- Cloth for the back of a fingertip in a powered therapy glove. All four fingers have the layout below, so 80,000 a year are needed.
- Datum: x toward the fingertip from the middle of the seam with the previous length of cloth; that length is 23 wide. Millimetres.
- The last finger joint lies at about x 13.5, 9 below the outer face, and bends 60 degrees.
- Two hard seats are tacked on top: one 5 long and 15.4 wide at x 6.75, and one 14.3 wide from x 18.75 to 30.75. They pull upward and forward. A 1.2 mm braided cord, sewn along both sides of the pocket and caught under the second seat by its front tacks, takes the forward pull.
- A finger pocket is sewn underneath. It is up to 18 wide outside, with a round end at x 37.75, and its edge is overlocked to this cloth with a bite of 1.4.
- Washed by hand; touches bedding and clothes.

One outline serves all four fingers, because seam, seats and tip are equally far apart on each. One steel-rule die then cuts 80,000 pieces a year.

The pocket sets the shape. Its widest outline is 18 mm across and ends at x 37.75. I make the panel 23 mm wide and end it at x 40.25, which leaves a rim of at least 2.5 mm all round for an overlock that bites 1.4 mm. The needle then runs 1.1 mm outside the pocket's wall, and misses the pocket as drawn, which has no edge under this rim. So I ask the pocket's designer, before it is made, for an edge turned out flush with this cloth, at least 2.5 mm wide, along both sides and round the tip; the seam then goes through both. The end is rounded to 11 mm radius, nearly a half circle, so the machine runs round the tip without a corner.

At the other end the cloth begins at x -2.5, half of a 5 mm lap. The first seat starts at x 4.25, so no tack falls into that seam.

Bending the joint lengthens the cloth by 9 x 1.05 = 9.4 mm. Only 9.5 mm lies free between the two seats, so the cloth may have to stretch by 99% there. I use 2 mm padded cloth that stretches along the finger only, by up to 120%, and stays firm across it, where it holds the seats down. Such cloth can't hold the seats against their forward pull; the cord does that.

The part in CadQuery (millimetres):

```python
"""Tip panel."""

import cadquery as cq

PITCH = 13.5
CLOTH = 2
PANEL_W = 23
TIP_X = 33.5
FINGER_JOINTS = (("MCP", 20, 80), ("PIP", 61, 90), ("DIP", 88, 60))
LAST_SADDLE = (7 - 1) * PITCH
LAP = 5
LAPS = [(x // PITCH - 0.5) * PITCH for _, x, _ in FINGER_JOINTS[1:]]

tip_end = LAST_SADDLE + TIP_X - LAPS[-1]

result = (
    cq.Workplane("XY", origin=(-LAP / 2, 0, -CLOTH))
    .box(tip_end + LAP / 2, PANEL_W, CLOTH, centered=(False, True, False))
    .edges("|Z and <X")
    .fillet(1)
    .edges("|Z and >X")
    .fillet(PANEL_W / 2 - 0.5)
)
```
